Between a small motor's rotor core and its front ball bearing, something must keep 4.7 mm of distance and pass thrust on to the bearing's inner ring. With the core's front face as datum, the ring's face lies 4.7 mm ahead. The ring is 5.6 mm across, and the fixed shield round it begins at 5.8 mm and must not be touched. The shaft inside is 4.005 mm. The load is 15 N of thrust plus 4.8 N of spring preload, and everything but the shield turns together at up to 1,000 rpm. One goes into each of 100,000 motors a year.

The load is only about 20 N, so a plain sleeve moulded in PA6 V0 over one core pin is enough. It is 5.5 mm across at the core and 5.42 mm at the bearing, where it stays inside the 5.6 mm ring and clear of the shield.

The bore is 4.2 mm at its narrow end, so the sleeve slides over the shaft with 0.1 mm all round. Inside and outside both narrow towards the bearing with 0.5 degrees of draft, so the sleeve leaves both cavity and pin and its wall stays even at about 0.6 mm. The smallest section is 9.2 mm², and the stress 20 / 9.2 = 2.2 MPa. The length is the full 4.7 mm, since the sleeve alone sets the distance.

The model, in CadQuery:

```python
"""Front spacer."""

import math

import cadquery as cq

PILOT_H = 0.5
SHEET = 0.35
STATOR_SHEETS = 32
STACK = STATOR_SHEETS * SHEET
STACK_Y = 8
CORE_SHEETS = 11
CORE = CORE_SHEETS * SHEET
MAGNET_T = 1.5
MAGNET_Y = STACK_Y + (STACK - MAGNET_T) / 2
ROTOR_Y = MAGNET_Y - CORE
SPACER_D, SPACER_BORE, SPACER_DRAFT = 5.5, 4.2, 0.5
BEARING_W = 4
LIP_T = 0.8
FRONT_BEARING_Y = LIP_T - PILOT_H
FRONT_SPACER_L = ROTOR_Y - FRONT_BEARING_Y - BEARING_W
outside = SPACER_D
bore = SPACER_BORE
length = FRONT_SPACER_L
draft = SPACER_DRAFT

slope = length * math.tan(math.radians(draft))

result = (
    cq.Workplane("XZ")
    .polyline(
        [
            (bore / 2 + slope, 0),
            (outside / 2, 0),
            (outside / 2 - slope, length),
            (bore / 2, length),
        ]
    )
    .close()
    .revolve(360, (0, 0), (0, 1))
)
```
